A drone motor's turning bell is closed at the top by this cap, which carries up to 1.6 N m from the magnet ring to the propeller at 9,500 rpm; 1,600 are needed a year. With z = 0 on the motor's mounting face, the steel ring, 49 mm outside and 45.4 mm inside, ends at z = 31, and its fourteen magnets, 19° wide each, end at 29 and must be evenly spaced. The shaft offers a 7.03 mm seat above a collar at 32.2, the propeller's 24 mm hub is clamped down at 38 and must not slip, and the fixed windings reach z = 31.5 out to 18.4 mm radius and need air. Their stator core, 42 mm across, ends at z = 29. The hub has nine radial notches, 0.55 mm deep, in its underside.

Ring, shaft and propeller must share one axis, so spigot and bore are turned in one chucking from aluminium 7075-T6; the shaft then centres the propeller. Cone and seat, on the far side, are turned next, with the spigot in soft jaws and the rim's shoulder against them to keep the seat square; 0.5 mm is left standing for the ridges. Vents, ridges and magnet seats are milled afterwards.

A 45.48 mm spigot presses into the ring, and a 7 mm bore presses onto the shaft. The floor lies at z = 32.2, which clears the windings by 0.7 mm. Below the spigot, fourteen teeth 2.3 mm wide stand between the magnets and set their spacing. Spigot and teeth are bored to 42.8 mm, which clears the stator core by 0.4 mm all round.

Friction alone shouldn't drive the propeller. Nine sharp ridges, 0.5 mm high, stand on the 23 mm seat and key into the hub. At about 10 mm radius, 1.6 N m is 160 N, or 18 N a ridge. Six vents between spokes 4.5 mm wide let air past the windings.

The part in CadQuery (millimetres):

```python
"""Bell cap."""

import cadquery as cq

LEAD_IN = 0.3
RING_D, RING_BORE, RING_Z, RING_H = 49, 45.4, 8, 23  # the wall carries the magnets' flux below the steel's knee
POLES = 14
SPIGOT_D, SPIGOT_BORE, SPIGOT_H = RING_BORE + 0.08, 42.8, 2  # the press fit holds 4 N m
SPACER_W, SPACER_H = 2.3, 3  # teeth on the spigot set each magnet within 0.1 of its place
RING_TOP = RING_Z + RING_H
RIM_TOP, RIM_CHAMFER, CONE_TOP, SEAT_Z, SEAT_D, CAP_FLOOR_D, CAP_BORE = 33, 0.8, 37.4, 38, 23, 39, 7
SPOKES, SPOKE_W, VENT_FROM, VENT_TO, VENT_CORNER = 6, 4.5, 12, 20.6, 1.8
SERRATIONS, SERRATION_FROM, SERRATION_H, SERRATION_CREST = 9, 8.5, 0.5, 0.1  # sharp ridges that stand proud of the seat and key into the hub
COLLAR_TOP = 32.2


def serration(start, end):
    """A ridge along x on z = 0, with flanks of 45 degrees."""
    crest, high = SERRATION_CREST / 2, SERRATION_H
    return (
        cq.Workplane("YZ", origin=(start, 0, 0))
        .polyline([(-crest - high, 0), (crest + high, 0), (crest, high), (-crest, high)])
        .close()
        .extrude(end - start)
    )


def disc(radius, height, z=0):
    return cq.Workplane(cq.Plane((0, 0, z), (-1, 0, 0), (0, 0, 1))).circle(radius).extrude(height)


rim, spigot, bore, seat = RING_D / 2, SPIGOT_D / 2, CAP_BORE / 2, SEAT_D / 2
low = RING_TOP - SPIGOT_H - SPACER_H
stock_top = SEAT_Z + 2 * SERRATION_H

cap = (
    cq.Workplane("XZ")
    .polyline([
        (bore + LEAD_IN, COLLAR_TOP), (CAP_FLOOR_D / 2, COLLAR_TOP), (SPIGOT_BORE / 2, RING_TOP), (SPIGOT_BORE / 2, low),
        (spigot - LEAD_IN, low), (spigot, low + LEAD_IN), (spigot, RING_TOP), (rim, RING_TOP), (rim, RIM_TOP - RIM_CHAMFER), (rim - RIM_CHAMFER, RIM_TOP),
        (seat, CONE_TOP), (seat, stock_top), (bore, stock_top), (bore, COLLAR_TOP + LEAD_IN),
    ])
    .close()
    .revolve(360, (0, 0, 0), (0, 1, 0))
)

# a seat for each magnet
magnet_seats = (
    cq.Sketch()
    .circle(rim)
    .parray(spigot, 0, 360, POLES)
    .rect(spigot / 2, SPACER_W, mode="s")
    .reset()
)
cap = cap.cut(cq.Workplane("XY", origin=(0, 0, low)).placeSketch(magnet_seats).extrude(SPACER_H))

vents = (
    cq.Sketch()
    .circle(VENT_TO)
    .circle(VENT_FROM, mode="s")
    .parray(VENT_TO / 2, 0, 360, SPOKES)
    .rect(VENT_TO + 2, SPOKE_W, mode="s")
    .reset()
    .vertices()
    .fillet(VENT_CORNER)
    .reset()
)
cap = cap.cut(cq.Workplane("XY", origin=(0, 0, low)).placeSketch(vents).extrude(SEAT_Z - low))

# the stock above the seat is cut away around the ridges
ridge = serration(bore, rim).cut(disc(SERRATION_FROM, 2 * SERRATION_H)).solids().val()
ridges = (
    cq.Workplane("XY", origin=(0, 0, SEAT_Z))
    .polarArray(0, 0, 360, SERRATIONS)
    .eachpoint(lambda loc: ridge.moved(loc), useLocalCoordinates=True)
)
result = cap.cut(disc(VENT_FROM, 3 * SERRATION_H, SEAT_Z).cut(ridges))
```
